A toothed wheel runs on the bark and measures stem length. We need the housing for its bearings and encoder, one per head and 60 a year.

All positions run along the axle from the wheel's middle plane. The wheel is 12.7 thick. Its shaft carries two sealed 6004 ball bearings (20 × 42 × 12), at 14 to 26 and 44 to 56, with a spacer between their inner rings. The shaft ends at 62, with a magnet in its face.

The encoder has an M45x1.5 neck 10 long, with a tip of 36 diameter reaching 5 further. The tip must stop 1 short of the magnet. The housing is welded into a swinging arm plate that lies between 22 and 41.

The wheel is pressed on with 1.3 kN and turns at up to 500 rpm, in mud and wet bark.

Two bearings and an encoder must share one axis, so the housing is a turned S355 sleeve that is finish-bored after it is welded into the arm. Welding would otherwise pull the seats out of line.

It starts at 14, flush with the first bearing and nearly 8 clear of the wheel. Its other end follows from the encoder: magnet at 62, gap of 1, tip and neck of 15, so 78.

The bearing seats are 41.98, a light press on the 42 rings. Between them a land of 37 bore and 18 length gives each outer ring a shoulder 2.5 high. The second seat runs on to 66, which leaves room for the nut on the shaft; then a bore of 45, the full diameter of its thread, takes the encoder's M45x1.5 neck.

The outside is 56, which leaves 7 mm of wall round the bearings and 5.5 round the neck. The wheel overhangs the first bearing by 20, so that bearing sees 1.3 × 50 / 30 = 2.2 kN, modest for a 6004.

CAD program (build123d, mm):

```python
"""Gauge housing."""

import math
from functools import cache
from build123d import *

RING_PRESS = 0.02


def shape(points):
    """A face through corners (x, y), rounded corners (x, y, radius) and points (x, y, "arc") that an arc passes."""
    at = [Vector(p[0], p[1]) for p in points]
    edges, ends = [], []
    for k, p in enumerate(points):
        first = last = at[k]
        if len(p) == 3 and p[2] != "arc":
            u, v = (at[k - 1] - at[k]).normalized(), (at[(k + 1) % len(at)] - at[k]).normalized()
            half = math.radians(u.get_angle(v)) / 2
            first, last = at[k] + u * (p[2] / math.tan(half)), at[k] + v * (p[2] / math.tan(half))
            edges.append(Edge.make_three_point_arc(first, at[k] + (u + v).normalized() * (p[2] / math.sin(half) - p[2]), last))
        ends.append((first, last))
    for k, p in enumerate(points):
        if p[-1] == "arc":
            edges.append(Edge.make_three_point_arc(at[k - 1], at[k], at[(k + 1) % len(at)]))
        elif points[k - 1][-1] != "arc":
            edges.append(Edge.make_line(ends[k - 1][1], ends[k][0]))
    face = Face(Wire(edges))
    return face if face.normal_at().Z > 0 else -face


def turned(start, outside, inside=(), lead=1):
    """Half section of a turned piece: steps (diameter, up to z) or cones (diameter, up to z, end diameter) from start, with lead-in chamfers at both ends."""
    def side(steps, way):
        points = [q for (d, z1, *cone), z0 in zip(steps, [start, *(s[1] for s in steps)]) for q in ((d / 2, z0), ([d, *cone][-1] / 2, z1))]
        points = [q for q, last in zip(points, [None, *points]) if q != last]
        (r0, z0), (r1, z1) = points[0], points[-1]
        return [(r0 + way * lead, z0), (r0, z0 + lead), *points[1:-1], (r1, z1 - lead), (r1 + way * lead, z1)]
    inner = side(inside, 1) if inside else [(0, start), (0, outside[-1][1])]
    return Plane.XZ * shape(side(outside, -1) + inner[::-1])


@cache
def make_gauge_housing():
    with BuildPart() as p:
        revolve(turned(14, [(56, 78)], [(42 - RING_PRESS, 26), (37, 44), (42 - RING_PRESS, 66), (45, 78)], 0.5))
    return p.part


result = make_gauge_housing()
```
